This seal turns with the vane of an air motor. It has two jobs: to keep air from passing the blade, and to keep it from escaping along the shaft at both ends of the hub. Pressure is up to 8 bar on either side; motion is 270 degrees at up to 1,080 degrees/s.

Datum: chamber axis at mid-length. The chamber is 58 mm in diameter and 25 mm long, outer corners R2, with a 20.6 mm shaft opening in each end wall. The rigid nylon core has a 26.4 mm hub, 21 mm long, with a 23.2 mm neck at each end, 24.6 mm over both. Its blade is 21 mm long and reaches 26.8 mm from the axis. At its larger end it is about 8 mm thick at the hub and 6.6 mm at the tip. Hub and blade are drafted 0.6 degrees, both toward the same end, so the hub measures 26.6 mm at one end and 26.2 mm at the other. Three 2.4 mm holes run lengthwise through the blade, 15.5, 19.5 and 23.5 mm from the axis. Another seal slides on the hub's bare surface, so leave that uncovered. Greased once. 1,200 a year.

Both jobs can be done in one shot of TPU, 80 Shore A, moulded over the core. The material flows through the three holes in the blade and ties the rims at its two ends together.

Round the blade's tip and ends run two thin lips, one for each direction of pressure. The chamber bends them by 0.25 mm, and the air under them does the rest. The valley between them stays 0.7 mm off the wall.

At each end of the hub the blade's rim joins a ring, which is backed by the neck and flush with the hub, so the other seal meets no step. A full flat ring would drag, so only a narrow bead touches the end wall. It has a 0.3 mm land and stands 0.15 mm beyond the wall's plane before it is squeezed. The bead lies about 13 mm from the axis, well outside the shaft opening.

The model, in CadQuery:

```python
"""Vane seal."""

from math import radians, sqrt, tan
import cadquery as cq

DRAFT = 0.6
CHAMBER_D = 58
CHAMBER_L = 25
CHAMBER_BLEND = 2
HUB_R, NECK_R, CORE_L, SEAL_HIGH = 13.2, 11.6, 24.6, 2
BLADE_R, BLADE_ROOT, BLADE_TIP, BLADE_BLEND = 26.8, 4, 3.3, 1.5
ANCHORS, ANCHOR_D = [(0, -15.5), (0, -19.5), (0, -23.5)], 2.4  # the seal runs through these holes in the blade
LIP_BEND, LIP_HALF, LIP_LAND, LIP_TIP = 0.25, 3.5, 0.4, 0.5  # a lip is bent aside so far, and the air under it presses it on
VALLEY_HALF, VALLEY_GAP, LIP_ROOT_HALF, LIP_ROOT_GAP = 1.6, 0.7, 2.3, 1.1
BEAD_SQUEEZE, BEAD_LAND, BEAD_W = 0.15, 0.3, 1  # the rings on the hub's ends, which are the shaft's seals


def turned(section):
    points = [(d / 2, z) for d, z in section]
    return cq.Workplane("XZ").polyline(points).close().revolve(360, (0, 0), (0, 1))


BLADE_L = CHAMBER_L - 2 * SEAL_HIGH
HUB_TAPER = BLADE_L / 2 * tan(radians(DRAFT))  # the hub is drafted one way, so that no parting line lies where the other seal slides


def vane_outline():
    """Hub and blade, which points down, at their larger end."""
    r = HUB_R + HUB_TAPER
    tip = cq.Vector(BLADE_TIP, -BLADE_R)
    up = (cq.Vector(BLADE_ROOT, -NECK_R) - tip).normalized()  # along the blade's right flank
    out = cq.Vector(up.y, -up.x)  # square to that flank
    reach = out.dot(tip)
    # the blend's centre lies BLADE_BLEND off both the flank and the hub
    along = -sqrt((r + BLADE_BLEND) ** 2 - (reach + BLADE_BLEND) ** 2)
    on_blade = out * reach + up * along
    on_hub = (on_blade + out * BLADE_BLEND) * (r / (r + BLADE_BLEND))
    return (
        cq.Workplane("XY", origin=(0, 0, -BLADE_L / 2))
        .moveTo(BLADE_TIP, -BLADE_R)
        .lineTo(on_blade.x, on_blade.y)
        .tangentArcPoint((on_hub.x, on_hub.y), relative=False)
        .threePointArc((0, r), (-on_hub.x, on_hub.y))
        .tangentArcPoint((-on_blade.x, on_blade.y), relative=False)
        .lineTo(-BLADE_TIP, -BLADE_R)
        .close()
    )


def anchor():
    """A hole through the blade, drafted from the middle."""
    mouth = ANCHOR_D + 2 * HUB_TAPER
    return turned([(0, -BLADE_L / 2), (mouth, -BLADE_L / 2), (ANCHOR_D, 0), (mouth, BLADE_L / 2), (0, BLADE_L / 2)])


def vane_body():
    body = vane_outline().extrude(BLADE_L, taper=DRAFT)
    body = body.union(cq.Workplane("XY").cylinder(CORE_L, NECK_R))
    for x, y in ANCHORS:
        body = body.cut(anchor().translate((x, y, 0)))
    return body


LIP_FACE = [(0, VALLEY_GAP), (VALLEY_HALF, VALLEY_GAP), (LIP_HALF - LIP_LAND, -LIP_BEND), (LIP_HALF, -LIP_BEND)]  # x, and gap to the wall
LIP_UNDERSIDE = [(LIP_ROOT_HALF, LIP_ROOT_GAP), (LIP_HALF, LIP_TIP - LIP_BEND)]


def chamber_section(x, gap, hub):
    """The room above a hub of that radius, cut at x beside the axis, less a gap all round."""
    low, high = (sqrt(r ** 2 - x ** 2) for r in (hub + gap, CHAMBER_D / 2 - gap))
    half, blend = CHAMBER_L / 2 - gap, CHAMBER_BLEND - gap
    return (
        cq.Workplane("YZ", origin=(x, 0, 0))
        .moveTo(low, -half)
        .lineTo(high - blend, -half)
        .tangentArcPoint((high, -half + blend), relative=False)
        .lineTo(high, half - blend)
        .tangentArcPoint((high - blend, half), relative=False)
        .lineTo(low, half)
        .close()
        .val()
    )


def lofted(stations, hub):
    sections = [chamber_section(x, gap, hub) for x, gap in stations]
    return cq.Workplane(obj=cq.Solid.makeLoft(sections, True))


def lipped_plate(hub):
    """Two thin lips run round its edge, each leaning toward its own side of the chamber. The valley between them touches nothing."""
    return lofted(LIP_FACE, hub).cut(lofted(LIP_UNDERSIDE, hub)).mirror("YZ", union=True)


def hub_ring(end):
    """The ring on the front (-1) or rear (1) end of the hub: flush with it, backed by its neck, with a narrow bead on the wall."""
    r, top = HUB_R - end * HUB_TAPER, CHAMBER_L / 2 + BEAD_SQUEEZE
    corners = [(NECK_R, BLADE_L / 2), (r, BLADE_L / 2), (r, top), (r - BEAD_LAND, top), (r - BEAD_W, CORE_L / 2), (NECK_R, CORE_L / 2)]
    return [(2 * radius, end * z) for radius, z in corners]


seal = (
    lipped_plate(NECK_R - 1)
    .rotate((0, 0, 0), (0, 0, 1), 180)
    .cut(cq.Workplane("XY").cylinder(2 * CHAMBER_L, HUB_R - HUB_TAPER - BEAD_LAND / 2))
    .cut(vane_body())
)
for end in (-1, 1):
    seal = seal.union(turned(hub_ring(end)))

result = seal
```
